Please design the piece that stands between a tracked vehicle's hull and its wheel beam at each mounting bolt. Distances run outward from the hull's wall.

- The beam has two 6 mm steel plates. The inner one lies from 69 to 75 mm, the outer one from 155 to 161 mm.
- An M12 bolt goes in from outside, through a 13 mm hole in the outer plate, into a nut fixed behind the wall.
- The piece must keep both plates at their distance and take the bolt's clamping force.
- A wheel's tyre runs close by, so stay within 35 mm of the bolt's axis.

The beam carries 5.2 kN at 115 mm from the wall, shared by four bolts: 1.3 kN and 150 N m each with the vehicle standing laden. Bumps come on top. Slush and salt reach it. Four beam bolts a side make 240 pieces a year.

The 150 N m tries to tip the piece off the wall, so its foot should be broad. I turn it from 45 mm mild steel bar. With 1 mm chamfers the foot bears on a ring of 43 mm outside and 13 mm inside. It stays closed while the bolt pulls more than 150 N m / 5.87 mm, about 26 kN. A plain 24 mm tube would need some 40 kN.

At 69 mm the diameter steps down to 24 mm. The inner plate slips over this neck and lies against the shoulder. The neck ends at 155 mm against the outer plate, so the bolt clamps a solid column. Both plates are welded to it, and it is coated with the beam.

The 13 mm bore is 155 mm long, so it is drilled from both ends. A bump that doubles the load would need about 51 kN to keep the foot closed, more than an M12 bolt of class 8.8 can give. It may open for a moment; that has to be tested.

The model, in FreeCAD:

```python
"""Beam spacer."""

import FreeCAD as App
import Part
from FreeCAD import Vector

CLEAR = {3: 3.4, 4: 4.5, 5: 5.5, 6: 6.6, 8: 9, 10: 11, 12: 13}  # clearance holes
TUB_Y = 278
TRACK_Y = 393
BEAM_GAP = 80
BEAM_T = 6
SPACER_D, SPACER_NECK = 45, 24

BEAM_OUT = BEAM_GAP / 2 + BEAM_T

shoulder, end = TRACK_Y - BEAM_OUT - TUB_Y, TRACK_Y + BEAM_GAP / 2 - TUB_Y
spacer = Part.makeCylinder(SPACER_D / 2, shoulder)
neck = Part.makeCylinder(SPACER_NECK / 2, end - shoulder, Vector(0, 0, shoulder))
spacer = spacer.fuse(neck).removeSplitter()

# chamfer the outer rims at both ends
rims = [e for e in spacer.Edges if min(abs(e.CenterOfMass.z), abs(e.CenterOfMass.z - end)) < 0.01]
spacer = spacer.makeChamfer(1, rims)

spacer = spacer.cut(Part.makeCylinder(CLEAR[12] / 2, end + 2, Vector(0, 0, -1)))

result = spacer
Part.show(result)
```
